Two springs, one on each side, push a floor robot's bumper forward again after each hit; design the left one, for 200,000 robots a year. From the robot's centre axis and the floor, its seat is a boss 24 mm high for a 2.2 mm screw, 35.5 mm to the left and 130 mm ahead, between two kerbs whose faces stand 30.95 and 40.05 mm to the left, and the bumper's inside face is an arc of 156.1 mm radius that moves straight back 3.5 mm. The chassis rim is open above 24 mm from 41 mm outward, up to the top cover's wall, which starts at 33 mm; the spring should give 1 to 1.5 N at full travel, and it must last many thousands of hits on damp floors.

A flat blade needs little height and can be stamped and bent in one piece with its foot. Stainless 301 strip is springy and does not rust on wet floors.

The foot is 9 mm wide, so the kerbs stop it turning about its single screw. From its front edge the strip bends up into a blade 6 mm high and 0.3 mm thick. The blade runs outward and kinks 10 degrees forward, so that its tip just reaches the bumper, 67 mm from the centre line.

About 27 mm of it is free. Its stiffness is 3 × 190,000 × 0.0135 / 27.3³ = 0.38 N/mm, which gives 1.3 N at 3.5 mm. The stress at the root is 1.3 × 27.3 / 0.09 = 394 MPa, low for hard spring strip. But right there the upright from the foot meets the blade's lower edge, and a sharp inside corner could double the stress and start a crack. So this corner has a radius of 0.4 mm, which just fits above the foot's bend. The bends have an inside radius of 1.8 mm, six times the thickness, so the hard strip does not crack. At rest the tip only touches, so the force starts near zero.

CAD program (CadQuery, mm):

```python
"""Left leaf spring."""

import math
import cadquery as cq

CLEAR = 2.5
LEAF_T, LEAF_Y, LEAF_X, LEAF_KINK_X, LEAF_KINK, LEAF_REACH = 0.3, 136.5, 31, 43, 10, 24.3
LEAF_SEAT_Z, LEAF_Z, LEAF_FOOT, LEAF_SCREW, LEAF_BEND_R = 24, (26.5, 32.5), (9, 11), (35.5, 130), 1.8
LEAF_CORNER_R = 0.4  # between the foot's upright and the blade's lower edge, which would crack there if sharp; it ends where the foot's bend starts


def slope(angle):
    return math.tan(math.radians(angle))


def polar(r, angle, centre=(0, 0)):
    return centre[0] + r * math.cos(math.radians(angle)), centre[1] + r * math.sin(math.radians(angle))


def make_right_leaf():
    back, foot_end = LEAF_Y + LEAF_T, LEAF_Y + LEAF_T - LEAF_FOOT[1]
    side, low, bend_z = LEAF_X + LEAF_FOOT[0], LEAF_Z[0], LEAF_Z[0] - LEAF_CORNER_R
    outer_r = LEAF_BEND_R + LEAF_T

    # the blade in plan, bent about one centre at its kink
    centre = (LEAF_KINK_X - outer_r * slope(LEAF_KINK / 2), LEAF_Y + outer_r)
    front_kink = (LEAF_KINK_X, LEAF_Y)
    back_kink = (LEAF_KINK_X - LEAF_T * slope(LEAF_KINK / 2), back)
    blade = (
        cq.Workplane("XY", origin=(0, 0, low))
        .moveTo(LEAF_X, LEAF_Y)
        .lineTo(centre[0], LEAF_Y)
        .tangentArcPoint(polar(outer_r, LEAF_KINK - 90, centre), relative=False)
        .lineTo(*polar(LEAF_REACH, LEAF_KINK, front_kink))
        .lineTo(*polar(LEAF_REACH, LEAF_KINK, back_kink))
        .lineTo(*polar(LEAF_BEND_R, LEAF_KINK - 90, centre))
        .tangentArcPoint((centre[0], back), relative=False)
        .lineTo(LEAF_X, back)
        .close()
        .extrude(LEAF_Z[1] - LEAF_Z[0])
    )

    # the foot and its upright
    foot = (
        cq.Workplane("YZ", origin=(LEAF_X, 0, 0))
        .moveTo(foot_end, LEAF_SEAT_Z)
        .lineTo(back - outer_r, LEAF_SEAT_Z)
        .tangentArcPoint((back, LEAF_SEAT_Z + outer_r), relative=False)
        .lineTo(back, low)
        .lineTo(LEAF_Y, low)
        .lineTo(LEAF_Y, LEAF_SEAT_Z + outer_r)
        .tangentArcPoint((LEAF_Y - LEAF_BEND_R, LEAF_SEAT_Z + LEAF_T), relative=False)
        .lineTo(foot_end, LEAF_SEAT_Z + LEAF_T)
        .close()
        .extrude(LEAF_FOOT[0])
    )

    # rounds the corner at the blade's root
    corner = (
        cq.Workplane("XZ", origin=(0, back, 0))
        .moveTo(side + 1, low)
        .lineTo(side + LEAF_CORNER_R, low)
        .tangentArcPoint((side, bend_z), relative=False)
        .lineTo(side - 1, bend_z)
        .lineTo(side - 1, low + 1)
        .lineTo(side + 1, low + 1)
        .close()
        .extrude(LEAF_T)
    )

    screw = cq.Workplane("XY", origin=(*LEAF_SCREW, 20)).circle(CLEAR / 2).extrude(6)
    return blade.union(foot).union(corner).cut(screw)


result = make_right_leaf().mirror("YZ")
```
